The forearm of a welding robot is rolled about its length by an upright pinion shaft, and this wheel brings that shaft its drive from a motor gear with 20 teeth of module 1 whose axis is 40 mm away. Heights are measured down from the shaft's lower bearing, which has an inner ring 31 mm across: the 14 mm shaft with its 5 mm key reaches to 21 mm, an M12 × 1 thread for a locknut follows, the motor gear's teeth lie from 12.5 to 24 mm, and screw heads on a 59 mm circle hang down to 8.5 mm. The gearbox leaves a 70 mm bore and a floor at 30 mm, holds oil, and passes 8 N m at the peak at up to 1,330 rpm in each of 1,500 robots a year.

Forty millimetres between axes at module 1 gives 80 teeth in all, so this wheel has 60 and gears the motor down 3:1. Its tips measure 62 mm and clear the 70 mm bore by 4 mm. At 8 N m the teeth carry 8 / 0.030 = 270 N. They are hobbed in 16MnCr5 and case-hardened, with the bore ground last.

The toothed rim is 10 mm thick, from 12 to 22 mm down. It passes 3.5 mm under the screw heads and overlaps the motor gear by 9.5 mm.

A 27 mm hub bridges the 12 mm up to the bearing and bears only on its inner ring. Over the keyway it still has 4.2 mm of wall. The wheel reaches 1 mm past the thick part of the shaft, so the locknut presses wheel and bearing together. The nut then has 8 mm down to the floor.

The part in CadQuery (millimetres):

```python
"""J4 wheel, for the forearm's roll. Z points up, and the lower bearing's face, from which heights are measured down, lies at z = 120."""

import math
import cadquery as cq

LEAD_IN = 0.5
BACKLASH = 0.05
KEY_RISE = {3: 1.4, 5: 2.3, 6: 2.8, 8: 3.3, 10: 3.3}  # DIN 6885: depth of the hub's keyway
J4_WHEEL_TEETH = (1, 60)  # module, teeth
J4_TAPERS_Z = (120, 145)
J4_WHEEL = (98, [(62, 108), (27, J4_TAPERS_Z[0])], 14)  # start, outside rows: (diameter, up to z), bore


def turn(size, lead=LEAD_IN):
    """A rim, a hub and a bore, with the outer corners chamfered."""
    start, ((rim, shoulder), (hub, top)), bore = size
    rim, hub, bore = rim / 2, hub / 2, bore / 2
    profile = [
        (bore + lead, start),
        (rim - lead, start),
        (rim, start + lead),
        (rim, shoulder - lead),
        (rim - lead, shoulder),
        (hub, shoulder),
        (hub, top - lead),
        (hub - lead, top),
        (bore + lead, top),
        (bore, top - lead),
        (bore, start + lead),
    ]
    return cq.Workplane("XZ").polyline(profile).close().revolve(360, (0, 0), (0, 1))


def toothed(gear, start, end):
    """Involute teeth of 20 degrees; a tooth lies on +X."""
    module, count = gear
    pitch = module * count / 2
    base, root, tip = pitch * math.cos(math.radians(20)), pitch - 1.25 * module, pitch + 1.05 * module
    step = 2 * math.pi / count
    radii = [root + (tip - root) * f for f in (0, 0.12, 0.35, 0.65, 1)]

    def involute(r):
        a = math.acos(min(base / r, 1))
        return math.tan(a) - a

    def half(r):
        return module * (math.pi / 2 - BACKLASH) / (2 * pitch) + involute(pitch) - involute(r)

    def on(r, side, k):
        angle = k * step + side * half(r)
        return r * math.cos(angle), r * math.sin(angle)

    outline = cq.Workplane("XY", origin=(0, 0, start)).moveTo(*on(root, -1, 0))
    for k in range(count):
        if k:
            outline = outline.lineTo(*on(root, -1, k))
        outline = (
            outline.spline([on(r, -1, k) for r in radii[1:]], includeCurrent=True)
            .lineTo(*on(tip, 1, k))
            .spline([on(r, 1, k) for r in radii[-2::-1]], includeCurrent=True)
        )
    return outline.close().extrude(end - start)


def keyway(bore, width, start, end):
    return cq.Workplane("XY", origin=(0, 0, start)).box(
        bore / 2 + KEY_RISE[width], width, end - start, centered=(False, True, False)
    )


blank = J4_WHEEL
teeth = J4_WHEEL_TEETH
key = 5
start, outside, bore = blank
top = outside[-1][1]

result = (
    turn(blank)
    .intersect(toothed(teeth, start - 1, top + 1))
    .cut(keyway(bore, key, start, top))
)
```
